A chain rises from a gearmotor to two conveyor rollers, and this cover keeps fingers out of it: no gap may pass a 6 mm ball. From the motor's axis, a plate 130 x 96 mm carries the motor, with four screw heads 10 mm across at 36.75 mm each way; two posts, up to 32 mm across, stand on it at 52 mm to each side and 38 mm down, with M6 screws, and reach to a front plate 85 mm away, whose top is folded back 27 mm toward the motor, its underside 159 mm up. Two trays leave an opening from 81 mm left to 133 mm right, 160 mm up; 50 mm rollers lie 202 mm up, at -94, 8 and 109 mm, the chain runs 34.5 mm outside its wheel centres, and the motor's height shifts by up to 4 mm when the chain is tightened, in each of 50 cells a year.

The cover carries no load, so 1.5 mm mild steel is enough, laser cut, folded and powder coated. Its back is clamped between the motor plate and the posts, and needs no screws of its own.

Sides and floor reach 82 mm forward, which leaves 3 mm to the front plate. The right side stands 132 mm from the axis, where the slanting chain still clears its top edge by about 5 mm.

The back continues upward between the trays and is notched to a 28 mm radius, 3 mm clear of each roller. The trays' upturned lips are notched alike. As drawn, the cover fails the 6 mm ball beside the right roller. Above the sides the back ends at 128.25 mm and the tray starts at 133 mm, and on the notch's radius their corners lie 7.5 mm apart. A 6 mm ball that touches the roller has its centre on that same radius, 3.7 mm from either corner, and slips through. From 160 mm up, over a 2 mm bend relief, the back must reach out to 132 mm on the right; the corners are then 1.8 mm apart. The sides stop at 158 mm, 1 mm under the front plate's fold.

Because the motor moves, the post holes are slots with 4 mm of travel each way. The window round the motor's screw heads is 86 mm wide but 94 mm high for the same reason. Once the chain is tight, the cover is pushed up and clamped. Its cut edges are broken by 0.3 mm.

The model, in CadQuery:

```python
"""Chain shroud."""

import cadquery as cq

SIDES = (-1, 1)
CLEAR = {3: 3.4, 4: 4.5, 5: 5.5, 6: 6.6, 8: 9, 10: 11, 12: 13.5, 16: 17.5}
EDGE_BREAK = 0.3  # brushed onto the cut edges of sheet that is too large to tumble
CONVEYOR_X = 15
ROLLER_Z = 770
CHANNEL_HIGH = 80
CHANNEL_LOW = ROLLER_Z - CHANNEL_HIGH / 2
ROLLERS = 20
ROLLER_PITCH = 101.6
ROLLER_X = [CONVEYOR_X + ROLLER_PITCH * (k - (ROLLERS - 1) / 2) for k in range(ROLLERS)]
DRIVEN = 8
GUARD_SHEET = 1.5
GUARD_NOTCH = 28
TRAY_HIGH = 34
GEARMOTOR_X = -145
GEARMOTOR_Z = 568
SLOT_X = 52
MOTOR_POST_Z = 530
SHROUD_X, SHROUD_Z, SHROUD_DEEP, SHROUD_WINDOW = (-80, 132), (-61, 158), 82, 86  # from the gearmotor's axis
SHROUD_SET = 4  # it is pushed up to the trays once the chain is taut


def break_edges(work, thick, size):
    """Chamfers both sides of every cut in the sheet in work."""
    cuts = [face for face in work.faces().vals() if 2 * face.Area() < thick * sum(edge.Length() for edge in face.Edges())]
    borders = [edge for face in cuts for edge in face.Edges()]
    rims = [edge for edge in borders if sum(edge.isSame(other) for other in borders) == 1]
    return work.newObject(rims).chamfer(size)


MOTOR_PLATE_POSTS = [(side * SLOT_X, MOTOR_POST_Z - GEARMOTOR_Z) for side in SIDES]


def make_chain_shroud():
    """It closes in the chain against the front plate, up to the trays; its back goes on between them.
    The origin lies on the motor's axis, at the face against the motor plate; Y is up, and Z runs forward."""
    (left, right), (low, high), bend = SHROUD_X, SHROUD_Z, 2.5 * GUARD_SHEET
    top = CHANNEL_LOW + TRAY_HIGH - GEARMOTOR_Z
    thick, outer = GUARD_SHEET, 2 * GUARD_SHEET  # the inner radius is one thickness

    sides = (
        cq.Workplane("XZ", origin=(0, high, 0))
        .moveTo(left, SHROUD_DEEP)
        .lineTo(left, outer)
        .tangentArcPoint((left + outer, 0), relative=False)
        .lineTo(right - outer, 0)
        .tangentArcPoint((right, outer), relative=False)
        .lineTo(right, SHROUD_DEEP)
        .lineTo(right - thick, SHROUD_DEEP)
        .lineTo(right - thick, outer)
        .tangentArcPoint((right - outer, thick), relative=False)
        .lineTo(left + outer, thick)
        .tangentArcPoint((left + thick, outer), relative=False)
        .lineTo(left + thick, SHROUD_DEEP)
        .close()
        .extrude(high - low - bend)
    )
    back = (
        cq.Workplane("YZ", origin=(left + bend, 0, 0))
        .moveTo(top, 0)
        .lineTo(low + outer, 0)
        .tangentArcPoint((low, outer), relative=False)
        .lineTo(low, SHROUD_DEEP)
        .lineTo(low + thick, SHROUD_DEEP)
        .lineTo(low + thick, outer)
        .tangentArcPoint((low + outer, thick), relative=False)
        .lineTo(top, thick)
        .close()
        .extrude(right - left - 2 * bend)
    )

    window = (
        cq.Workplane("XY")
        .box(SHROUD_WINDOW, SHROUD_WINDOW + 2 * SHROUD_SET, thick, centered=(True, True, False))
        .edges("|Z")
        .fillet(5)
    )
    slots = (
        cq.Workplane("XY")
        .pushPoints(MOTOR_PLATE_POSTS)
        .slot2D(2 * SHROUD_SET + CLEAR[6], CLEAR[6], 90)
        .extrude(thick)
    )
    notches = (
        cq.Workplane("XY")
        .pushPoints([(x - GEARMOTOR_X, ROLLER_Z - GEARMOTOR_Z) for x in ROLLER_X[DRIVEN - 1 : DRIVEN + 2]])
        .circle(GUARD_NOTCH)
        .extrude(thick)
    )

    shroud = sides.union(back).cut(window).cut(slots).cut(notches)
    return break_edges(shroud, GUARD_SHEET, EDGE_BREAK)


result = make_chain_shroud()
```
